A cable chain is towed by a small shelf that sticks out from the end of a gantry's bridge; this part braces the shelf from below. The shelf is 7.9 mm thick, 180 mm wide and reaches 195 mm out from a vertical end plate. Take the corner under the shelf, at the middle of its width, as datum. The end plate runs 250 mm down from there. Two M6 screws of the chain come through the shelf 20 mm to one side, 86 and 146 mm out. The chain's lower run passes about 280 mm below. Chain and cables weigh up to 200 N, but a fitter may lean on the shelf's outer edge with 1 kN. Twenty are needed yearly, indoors.

The chain's weight alone would hardly bend the shelf. The fitter's 1 kN at 195 mm is the real case: the bare shelf would see 6 × 195,000 / (180 × 7.94²) = 103 MPa at its root.

A triangular rib of 7.94 mm S235 plate runs 190 mm out, almost to the shelf's edge, and 85 mm down the end plate. Its corner is cut back 8 mm to clear the weld between shelf and end plate, which leaves 77 mm of depth at the root. Even without the shelf's help that gives 6 × 195,000 / (7.94 × 77²) = 25 MPa there; toward the tip the shelf itself can carry the smaller moment. Both tips end in 8 mm flats, so there is metal to weld. On the centreline the rib stays clear of the chain's screws. It is laser-cut, tumbled, welded and painted.

CAD program (build123d, mm):

```python
"""Chain shelf rib. x runs out under the shelf and y down the end plate; the middle of its thickness, z = 3.97, stands at the middle of the shelf's width."""

from build123d import *

T8 = 7.94
COPE = 10  # a rib's corner clears the weld under it
CHAIN_SHELF_RIB = (190, 85)


def holes(points, d, depth=None, face=Location()):
    with Locations(*[face * Pos(*p) for p in points]):
        Hole(d / 2, depth)


def rib(toe, height, t, flat=8, nose=8, cope=COPE, hole=None):
    """A stiffening rib: its toe along x, its back along y. hole: its diameter and its place."""
    with BuildPart() as part:
        with BuildSketch():
            Polygon((cope, 0), (toe, 0), (toe, nose), (flat, height), (0, height), (0, cope), align=None)
        extrude(amount=t)
        if hole:
            holes([hole[1]], hole[0])
    return part.part


result = rib(*CHAIN_SHELF_RIB, T8, cope=8)
```
